- Main horizontal plate of a 3,000 kg pallet carrier's frame. 120 a year.
- Datum: its centre; x across, y along.
- Welded frame walls below: 1,056 × 2,056 outside, corners cut 122. Between them three bulkheads, at y −425 to −415, 215 to 225 and 430 to 440; the lift motor's plate seats on the middle one's face at y 215.
- On top, all on one level: four lift jacks at (±415, −365) and (±415, 510), feet reaching 89 inward, 50 outward and 75 each way along y, M10 screws, a 40 mm square tube passing down; three 90 mm square gearboxes at (±370, 341) and (−110, 341); four guides at (±440, ±180), spigot 50.
- A jack presses 9.2 kN, 18.3 at worst.
- The frame hangs on eight pivot blocks at x ±260, y ±482.5 and ±957.5.
- Wheel modules at (0, ±720) sweep a 502 circle and rise into this level. So do caster pads, x ±254 to ±435, y ±775 to ±925.
- Battery and lift motor stand through it within x ±325, y −415 to 215.
- Also screwed on top: four stop pins M10 at (±375, ±640) and four shoulder screws M12 at (±423, ±640), which limit the bogies' tilt; four M16 posts at (±335, ±700) under the end covers' rims; trays and brackets, M6; brake resistor and inertial sensor, M4. Six bumper leads pass through holes of 16.

The deck joins the lift to the running gear, and its lift seats must be level although the frame is welded. I use 15 mm S355, laser-cut. After welding, the seats of jacks, gearboxes and guides are cut 3 mm deep in one set-up. That leaves 12 mm for the jacks' M10 threads.

The outline stands 10 mm outside the walls, which gives a ledge for an outside fillet weld.

Wells of 530 mm clear the swinging wheel modules by 14 mm all round. Each opens into a slot 884 × 164, which leaves 7 mm round the caster pads. A bay of 650 × 632 lets battery and motor stand through.

Two windows between the rear bulkheads, 120 and 340 wide and 155 long, save about 8 kg where nothing is mounted.

CAD program (FreeCAD, mm):

```python
"""Main deck. The origin is its centre in the plan; z = 0 is its underside."""

import math
import FreeCAD as App
import Part
from FreeCAD import Vector

RIM_POST_X = 335
RIM_POST_Y = 700
RIM_POST = 16
PANEL_SCREW_Y = (-628, -292, 292, 628)
END_SCREW_X = 318
LEG_SCREW_Y = 743
CORE_X = 528
CORE_Y = 1028
CORE_CUT = 122
DECK_T = 15
DECK_LIP = 10
BAY_X = 325
BAY_Y0 = -415
BAY_Y1 = 215
WELL_D = 530
JUNCTION_Y = 875
DECK_LEAD_D = 16
LEAD_HOLES = [(-507, JUNCTION_Y), (507, JUNCTION_Y), (60, 1008)]  # in the deck, for the bumper's leads
CLEAN_UP, SEAT_R, SEAT_MARGIN, SEAT_WAY = 3, 12, 5, 40  # every seat of the lift is cut this deep after welding, those of one weldment in one set-up
DECK_WINDOWS, DECK_WINDOW_Y = [(-300, -180), (-40, 300)], (250, 405)  # between two bulkheads, to save weight
CASTER_X = 375
CASTER_Y = 850
BRACKET_FEET = (-19, -1)
CAMERA_FEET = [(-25, -6), (25, -6)]
SCANNER_FEET = [(-12, -22), (-12, 22)]
MODULE_Y = 720
PEG_THREAD = 10
LEAD_IN = 0.6
PIVOT_X = 260
PIVOT_Y = 225
BLOCK_T = 25
BLOCK_SCREW = 44
PAD_W = 150
PAD_OUT = 60
PAD_GAP = 7
REST_X = PIVOT_X + 115
CATCH_X = PIVOT_X + 163
REST_Y = -80
JACK_X = 415
JACK_Y = (-365, 510)
WORM_OFFSET = 45
WORM_END = 85
JACK_BASE = (-89, 50, 75)
JACK_HOLES = [(x, y) for y in (-63, 63) for x in (-78, 38)]
JACK_WAY = 58
BEVEL_END = 80
BEVEL_HOLES = 35
BEVEL_BOX = 90
SHAFT_GAP = 4
LINE_X, CROSS_Y, DRIVE_X = JACK_X - WORM_OFFSET, JACK_Y[1] - WORM_END - SHAFT_GAP - BEVEL_END, -110
GUIDE_X = 440
GUIDE_Y = 180
GUIDE_PILOT = 50
GUIDE_FLANGE = 86
GUIDE_PCD = 70
TRAY_SPACERS = [(s * x, y) for s in (-1, 1) for x, y in ((470, 740), (345, 955), (150, 965))]
SWITCH_FEET = [(-90, -6), (90, -6)]
EAR = 12
UNITS = {"Wheel drive": (76, 150, 45, 5), "Navigation computer": (150, 150, 55, 5), "Safety controller": (150, 150, 48, 5),
         "Ethernet switch": (70, 140, 35, 5), "Radio": (70, 140, 28, 2), "Converter": (70, 140, 50, 3), "Safety relay": (70, 140, 42, 3),
         "Lift drive": (100, 150, 65, 5), "Contactor": (56, 56, 70, 3), "Main fuse": (40, 100, 34, 4), "Precharge unit": (40, 60, 30, 2),
         "Distribution block": (60, 130, 40, 5), "Brake resistor": (50, 160, 30, 1), "Inertial sensor": (40, 50, 22, 1)}
DECK_UNITS = {"Brake resistor": [(-450, 0)], "Inertial sensor": [(450, 0)]}
SIDES, AXIS = (-1, 1), [(0, 0)]


def both(x, y):
    """Four places, symmetric about both axes."""
    return [(i * x, j * y) for j in SIDES for i in SIDES]


def polar(r, angle):
    return r * math.cos(math.radians(angle)), r * math.sin(math.radians(angle))


def ring(pcd, count, start=0):
    return [polar(pcd / 2, start + i * 360 / count) for i in range(count)]


def around(centres, spots):
    """The pattern of spots, repeated at each centre."""
    return [(cx + x, cy + y) for cx, cy in centres for x, y in spots]


def at(x, y, angle=0):
    """A place in the plan, turned about z."""
    return App.Placement(Vector(x, y, 0), App.Rotation(Vector(0, 0, 1), angle))


def carried(places, spots):
    """The pattern of spots in the plan, repeated at each place and turned with it."""
    points = [place.multVec(Vector(x, y, 0)) for place in places for x, y in spots]
    return [(p.x, p.y) for p in points]


def holes(z, spots, d, depth):
    """Cylinders for holes from the level z down."""
    return [Part.makeCylinder(d / 2, depth, Vector(x, y, z - depth)) for x, y in spots]


def seats(z, spots, d, depth):
    """Reamed or bored holes with a lead-in."""
    return [hole.fuse(Part.makeCone(d / 2, d / 2 + LEAD_IN, LEAD_IN, Vector(x, y, z - LEAD_IN)))
            for hole, (x, y) in zip(holes(z, spots, d, depth), spots)]


def rounded(x0, x1, y0, y1, r, z0, z1):
    """A box with rounded upright edges."""
    box = Part.makeBox(x1 - x0, y1 - y0, z1 - z0, Vector(x0, y0, z0))
    return box.makeFillet(r, [e for e in box.Edges if e.BoundBox.ZLength > (z1 - z0) / 2])


def mirrored(half):
    """A path or outline, completed by its mirror image in x = 0."""
    return half + [(-px, py) for px, py in reversed(half)]


ENDS = [at(0, 0, 180), at(0, 0)]  # front (-y) and rear; as sides: left (-x) and right
CORE_CORNERS = [at(s * (CORE_X - CORE_CUT / 2), CORE_Y - CORE_CUT / 2, 90 - s * 45) for s in SIDES]
SIDE_BRACKETS = [end * at(CORE_X, y) for end in ENDS for y in PANEL_SCREW_Y]
END_BRACKETS = [end * place for end in ENDS for s in SIDES
                for place in (at(s * CORE_X, LEG_SCREW_Y, 90 - 90 * s), at(s * END_SCREW_X, CORE_Y, 90))]
WINDOWS = [end * place for place in (at(0, CORE_Y), at(CORE_X, 0, -90)) for end in ENDS]  # y outward
MODULES = [end * at(0, MODULE_Y) for end in ENDS]
BLOCK_SCREWS = carried(MODULES, around(both(PIVOT_X, PIVOT_Y + BLOCK_T / 2), [(s * BLOCK_SCREW, 0) for s in SIDES]))
RESTS, CATCHES = (carried(MODULES, [(s * x, REST_Y) for s in SIDES]) for x in (REST_X, CATCH_X))
GUIDE_AT, RIM_POSTS = both(GUIDE_X, GUIDE_Y), both(RIM_POST_X, RIM_POST_Y)
GUIDE_SCREWS = around(GUIDE_AT, ring(GUIDE_PCD, 4, 45))
JACK_AT = [(s * JACK_X, y) for s in SIDES for y in JACK_Y]
JACKS = [at(x, y) * ENDS[x > 0] for x, y in JACK_AT]
BEVELS = [at(-LINE_X, CROSS_Y), at(LINE_X, CROSS_Y, 180), at(DRIVE_X, CROSS_Y, -90)]


def ears(name):
    return [(0, s * (UNITS[name][1] + EAR) / 2) for s in SIDES]


def unit_holes(table):
    return [spot for name, places in table.items() for spot in around(places, ears(name))]


LIFT_SEATS = [(place, (x0 - SEAT_MARGIN, x1 + SEAT_MARGIN, y + SEAT_MARGIN))
              for places, (x0, x1, y) in ((JACKS, JACK_BASE), (BEVELS, (-BEVEL_BOX / 2, BEVEL_BOX / 2, BEVEL_BOX / 2))) for place in places]
GUIDE_SEAT = GUIDE_FLANGE + 4
BRACKET_SCREWS = (carried(SIDE_BRACKETS + END_BRACKETS, [(x, 0) for x in BRACKET_FEET]) + carried(WINDOWS, CAMERA_FEET)
                  + carried([end * corner for end in ENDS for corner in CORE_CORNERS], SCANNER_FEET))

x, y, cut, top, seat = CORE_X + DECK_LIP, CORE_Y + DECK_LIP, CORE_CUT + 6, DECK_T, DECK_T - CLEAN_UP
corners = [Vector(px, py, 0) for px, py in mirrored([(x - cut, -y), (x, cut - y), (x, y - cut), (x - cut, y)])]
deck = Part.Face(Part.makePolygon(corners + corners[:1])).extrude(Vector(0, 0, DECK_T))

openings = [rounded(-BAY_X, BAY_X, BAY_Y0, BAY_Y1 + 2, 10, 0, DECK_T)]  # stands back from the motor plate's seat
for spots, d in ((carried(MODULES, AXIS), WELL_D), (JACK_AT, JACK_WAY), (carried(BEVELS, AXIS), SEAT_WAY), (carried(ENDS, LEAD_HOLES), DECK_LEAD_D)):
    openings += holes(top, spots, d, DECK_T)
pad_x, pad_y = CASTER_X + PAD_OUT + PAD_GAP, PAD_W / 2 + PAD_GAP
for s in SIDES:  # each well opens out for two caster pads
    openings.append(rounded(-pad_x, pad_x, s * CASTER_Y - pad_y, s * CASTER_Y + pad_y, 12, 0, DECK_T))
for x0, x1 in DECK_WINDOWS:
    openings.append(rounded(x0, x1, DECK_WINDOW_Y[0], DECK_WINDOW_Y[1], 30, 0, DECK_T))
deck = deck.cut(openings).removeSplitter()

recesses = [rounded(x0, x1, -y, y, SEAT_R, seat, top).transformed(place.toMatrix()) for place, (x0, x1, y) in LIFT_SEATS]
recesses += holes(top, GUIDE_AT, GUIDE_SEAT, CLEAN_UP)
deck = deck.cut(recesses)

bores = seats(seat, GUIDE_AT, GUIDE_PILOT, DECK_T)
bores += holes(seat, GUIDE_SCREWS, 6, DECK_T)
bores += holes(seat, carried(JACKS, JACK_HOLES), 10, DECK_T)
bores += holes(seat, carried(BEVELS, both(BEVEL_HOLES, BEVEL_HOLES)), 8, DECK_T)
bores += holes(top, BLOCK_SCREWS + CATCHES, 12, DECK_T)
bores += holes(top, RESTS, PEG_THREAD, DECK_T)
bores += holes(top, RIM_POSTS, RIM_POST, DECK_T)
bores += holes(top, BRACKET_SCREWS + carried(WINDOWS[1:2], SWITCH_FEET) + carried(ENDS, TRAY_SPACERS), 6, DECK_T)
bores += holes(top, unit_holes(DECK_UNITS), 4, DECK_T)
deck = deck.cut(bores)

result = deck.removeSplitter()
Part.show(result)
```
